- Outer side of a robot's right thigh: it links a servo's two mounts to the hip pivot.
- Datum: the servo's output axis and the leg's middle plane.
- Mounts: flat top faces 20 mm above the axis. M2.5 threads lie 18 mm behind and 46 ahead of it, at 19 mm outboard and 9 inboard of the middle.
- Pivot: 85 mm above the axis, a flanged bearing 3 × 10 × 4 mm. The flange's outer face is 23.5 mm outboard, and this part lies against it.
- The inboard side plate's face is 23.5 mm inboard.
- The thigh swings 30 degrees back and 90 forward. A fixed arm crosses this part's plane 24 to 27 mm behind the pivot, and reaches 17 mm below it.
- Load: 230 N at the pivot, along the leg, either way.
- Ten a year.

The mounts offer only their top faces, so the plate needs a flange across the leg. I fold both from 1.5 mm 5052.

The 230 N pull tries to peel the flange off at its bend. The outer two screws sit 5.25 mm from the plate's middle: spread over the flange's 73 mm, that is 230 × 5.25 / 27.4 = 44 MPa, and more near the screws. The rear one is nearest the pivot and takes 230 × 46 / 64 = 165 N. Its head is 4.7 mm across, so the head's edge is 2.9 mm from the plate's middle, and some 10 mm of flange bends there: 165 × 2.9 / 3.75 = 128 MPa, under the 193 at yield. With the inner pair alone, 33 mm away, even the figure spread over 73 mm would be 279, above yield. The outer two holes begin 1.55 mm from the bend, and are drilled after folding; cut in the flat, they would be pulled oval. The flange is 48 mm wide and stops 0.5 mm short of the inboard plate.

The rear edge is cut back. It runs 9 mm behind the pivot for the first 26 mm down, and only then widens to the full 22.5. With the thigh 30 degrees back it clears the fixed arm by 2.5 mm; an edge sloping straight from pivot to flange would hit it. The tip has a radius of 9 mm round a reamed bearing seat.

The model, in FreeCAD:

```python
"""Right thigh plate: x forward and y up from the servo's axis, z outboard from the plate's own middle, 24.25 mm outboard of the leg's. The blocks are the servo's mounts."""

import FreeCAD as App
import Part
from FreeCAD import Vector
from math import acos, atan2, cos, hypot, sin, tan

SHEET = 1.5
PLATE = 3  # thickness of the hip's plate that the pivot stands on
M25 = 2.5
FREE = {M25: 2.9}  # clearance holes
CORNER = 2
BEARING_D = 10
FLANGE_W = 1
N7 = 0.01  # a reamed or bored seat is so much under its bearing
BEARING_SEAT = BEARING_D - N7
CASE_L = 56
CASE_NEAR = -14
CASE_PLAY = 0.5
CASE_FAR = CASE_NEAR + CASE_L
BLOCK_W = 28
BLOCK_T = 6
BLOCK_X = (CASE_NEAR - 4, CASE_FAR + 4)
NEAR, FAR = BLOCK_X[0] - BLOCK_T / 2, BLOCK_X[1] + BLOCK_T / 2  # the blocks' outer faces
REAR, FRONT = NEAR - SHEET, FAR + SHEET  # this plate's rear and front edges
HALF = BLOCK_W / 2
FLANGE_Z = (14.5, 42.5)
BUTTRESS = 20
THIGH = 115
STACK = 30
THIGH_ROD = THIGH - STACK
PIVOT_L = 5.5
PIVOT_FACE = HALF + PLATE + PIVOT_L
LEG_HALF = PIVOT_FACE + FLANGE_W  # to the inside of a side plate, which its bearing's flange backs
PIVOT_R, NECK_L, REAR_FLARE, FRONT_FLARE = 9, 26, 50, 6  # a side plate's tip; from the pivot, where its rear edge turns; from the blocks, its front


def outline(*corners):
    """The edges from the first corner to the last; a corner (u, v, r) between them is rounded."""
    points = [Vector(c[0], c[1], 0) for c in corners]
    edges, start = [], points[0]
    for i in range(1, len(points) - 1):
        corner = points[i]
        if len(corners[i]) > 2:
            r = corners[i][2]
            back = (points[i - 1] - corner).normalize()
            ahead = (points[i + 1] - corner).normalize()
            half = back.getAngle(ahead) / 2
            first = corner + back * (r / tan(half))
            middle = corner + (back + ahead).normalize() * (r / sin(half) - r)
            last = corner + ahead * (r / tan(half))
            edges.append(Part.LineSegment(start, first).toShape())
            edges.append(Part.Arc(first, middle, last).toShape())
            start = last
        else:
            edges.append(Part.LineSegment(start, corner).toShape())
            start = corner
    edges.append(Part.LineSegment(start, points[-1]).toShape())
    return edges


def bent(top, side, across, t):
    """The section of a sheet that is bent square, with y and z as its axes."""
    section = Part.Face(Part.Wire(outline(
        (top, -t / 2), (side, -t / 2, 2 * t), (side, across), (side + t, across),
        (side + t, t / 2, t), (top, t / 2), (top, -t / 2))))
    section.Placement = App.Placement(Vector(0, 0, 0), App.Rotation(Vector(1, 1, 1), 120))
    return section


def tangent(point, centre, r, side):
    """Where a line from the point touches a circle."""
    du, dv = point[0] - centre[0], point[1] - centre[1]
    a = atan2(dv, du) + side * acos(r / hypot(du, dv))
    return centre[0] + r * cos(a), centre[1] + r * sin(a)


def side_shape(length, side, start):
    """The upright plate's outline: x forward, y from the servo's axis to the pivot; the blocks reach to y = side."""
    shoulder = (FRONT, side + FRONT_FLARE)
    touch = tangent(shoulder, (0, length), PIVOT_R, 1)
    edges = outline((-PIVOT_R, length), (-PIVOT_R, length - NECK_L, 10), (REAR, length - REAR_FLARE, 10),
                    (REAR, start), (FRONT, start), (*shoulder, 8), touch)
    tip = Part.Arc(Vector(*touch, 0), Vector(0, length + PIVOT_R, 0), Vector(-PIVOT_R, length, 0))
    return Part.Face(Part.Wire(edges + [tip.toShape()]))


FLANGE_HOLES = [(x, 2 * LEG_HALF + SHEET / 2 - z) for x in BLOCK_X for z in FLANGE_Z]


def outer_plate(length, side):
    """Its flange crosses the leg, and is screwed to the blocks' top faces; two of the screws stand next to the bend, and take the pull at the pivot."""
    across = 2 * LEG_HALF + SHEET / 2 - CASE_PLAY

    # the sheet and the outline each run past the other's edges
    sheet = bent(length + 2 * PIVOT_R, side, across, SHEET).extrude(Vector(FRONT - REAR + 2 * SHEET, 0, 0))
    sheet.translate(Vector(REAR - SHEET, 0, 0))
    upright = side_shape(length, side, side - SHEET).extrude(Vector(0, 0, across + 2 * SHEET))
    upright.translate(Vector(0, 0, -SHEET))
    plate = sheet.common(upright)

    corners = [e for e in plate.Edges
               if abs(e.CenterOfMass.z - across) < 0.01 and abs(e.Length - SHEET) < 0.01]
    plate = plate.makeFillet(CORNER, corners)

    holes = [Part.makeCylinder(BEARING_SEAT / 2, 2 * SHEET, Vector(0, length, -SHEET))]
    for x, z in FLANGE_HOLES:
        holes.append(Part.makeCylinder(FREE[M25] / 2, 3 * SHEET, Vector(x, side - SHEET, z), Vector(0, 1, 0)))
    return plate.cut(holes)


def make_left_thigh_plate():
    return outer_plate(THIGH_ROD, BUTTRESS)


part = make_left_thigh_plate()

result = part.mirror(Vector(0, 0, 0), Vector(0, 0, 1))
Part.show(result)
```
